A side module of an underwater robot folds about a horizontal axis. This hub joins the module's end plate to the servo that turns it. We need 20 a year.

All distances run along the axis from the end plate's inner face.
- End plate: 8 mm thick, with six M4 screws on a 33 mm circle. Two opposite ones pass through 6 mm sleeves that stand 3 mm past the plate. These two screws are longer and run on through the hub's flange to 12 mm, as the fold's hard stops.
- A 4 mm hole in the plate's middle admits a 3 mm hex key.
- Plain bush: 16 mm bore, from 9 to 21 mm, with a 24 mm flange at the near end.
- Servo spline: 15 teeth, 8 mm over the tips and 7 at the roots, from 15.5 to 21 mm, with an M4 thread in its end.
- The hub turns inside a 44 mm hole.
- Torque: 14.7 N·m at stall. The spline should carry no side load.
- Sea water, rinsed after use.

Everything but the screw circle is round about one axis, so the hub is turned from 6061-T6, then drilled and broached. Its screws and the spline go in with an insulating paste against the sea water.

A 42 mm flange, 8.8 mm thick, takes the six M4 threads and leaves 0.2 mm of end play to the bush. Two 6 mm counterbores, 3 mm deep, take the sleeves. These carry the torque: 14.7 N·m over 33 mm is 445 N each, or 25 MPa on the aluminium.

The journal is 15.97 mm, a close running fit in the bush, which is there to take the side load off the spline. The spline has only 0.02 mm of slack. With an easier fit, at 15.92 mm, the journal could shift 0.04 mm before it bears, and the spline would be loaded first. So the journal is turned to 0.03 mm under the bush's bore as measured once pressed in, and can shift only 0.015 mm. That is enough only if the spline stands true to the bush, and the servo's collar, with 0.02 mm of play all round, doesn't see to that. So the servo must be set with a plug, a push fit both in the bush and over the spline's tips, while its screws are tightened; then the plug makes way for the hub. At stall the shear in its wall is about 20 MPa. The broached socket is 5.7 mm deep, and its tooth flanks see roughly 95 MPa if they share evenly, well under the alloy's yield.

An 8 mm well, 9.5 mm deep, sinks the centre screw's head below the plate, where the hex key reaches it through the small hole.

The part in CadQuery (millimetres):

```python
"""Fold hub."""

import math
import cadquery as cq

CLEAR = {2.2: 2.6, 3: 3.4, 4: 4.5, 6: 6.6}
LEAD_IN = 0.4
PLATE = 8
FOLD_SERVO = dict(length=66, width=30, near=16.5, up=15, down=41, ears=83, ear_t=4, along=75, across=17.8, screw=4,
                  collar=17.96, collar_h=2, spline=8, root=7, teeth=15, spline_h=5.5)  # large case, 15T spline
SPLINE_PLAY = 0.04
SPLINE_ROOM = 0.2
CHIP_ROOM = 1.5
RING_R = 16.5
RING_SCREWS = 6
HUB_D = 42
HUB_ROOM = 10
HUB_END_PLAY = 0.2
HUB_L = 21
HUB_WELL = 8
HUB_WELL_L = 9.5
BUSH = (16, 18, 12, 24, 1)  # bore, outside, length, flange, its thickness
BUSH_PLAY, HUB_LEAD_IN = 0.03, 1  # less play than the spline has, so that the bush takes the side load
DOWEL = (4.2, 6, 11)  # hollow, round each long screw: bore, outside, length
HUB_T = HUB_ROOM - BUSH[4] - HUB_END_PLAY


def polar(r, angle, centre=(0, 0)):
    return centre[0] + r * math.cos(math.radians(angle)), centre[1] + r * math.sin(math.radians(angle))


STOP_SCREWS = (0, 3)  # the long screws of the ring


def bores(points, d, depth, z=0):
    return cq.Workplane("XY", origin=(0, 0, z)).pushPoints(points).circle(d / 2).extrude(depth)


def serration(servo, play=0):
    return [polar((servo["root" if k % 2 else "spline"] + play) / 2, k * 180 / servo["teeth"]) for k in range(2 * servo["teeth"])]


def spline_socket(servo, top):
    """The broached socket for a servo's spline, open at that height."""
    return (
        cq.Workplane("XY", origin=(0, 0, top))
        .polyline(serration(servo, SPLINE_PLAY)).close()
        .extrude(-servo["spline_h"] - SPLINE_ROOM)
    )


HUB_HOLES = [polar(RING_R, k * 360 / RING_SCREWS) for k in range(RING_SCREWS)]
HUB_DOWELS, DOWEL_DEPTH = [HUB_HOLES[k] for k in STOP_SCREWS], DOWEL[2] - PLATE
HUB_JOURNAL = BUSH[0] - BUSH_PLAY

s, r, j = FOLD_SERVO, HUB_D / 2, HUB_JOURNAL / 2
hub = (
    cq.Workplane("XZ")
    .polyline([(0, 0), (r - HUB_LEAD_IN, 0), (r, HUB_LEAD_IN), (r, HUB_T), (j, HUB_T), (j, HUB_L - 2 * LEAD_IN), (j - 2 * LEAD_IN, HUB_L), (0, HUB_L)])
    .close()
    .revolve(360, (0, 0), (0, 1))
    .cut(bores([(0, 0)], CLEAR[4], HUB_L))
    .cut(bores([(0, 0)], HUB_WELL, HUB_WELL_L))
    .cut(bores([(0, 0)], s["root"], -s["spline_h"] - CHIP_ROOM, z=HUB_L))
    .cut(spline_socket(s, HUB_L))
    .cut(bores(HUB_HOLES, 4, HUB_T))
    .cut(bores(HUB_DOWELS, DOWEL[1], DOWEL_DEPTH))
)

result = hub
```
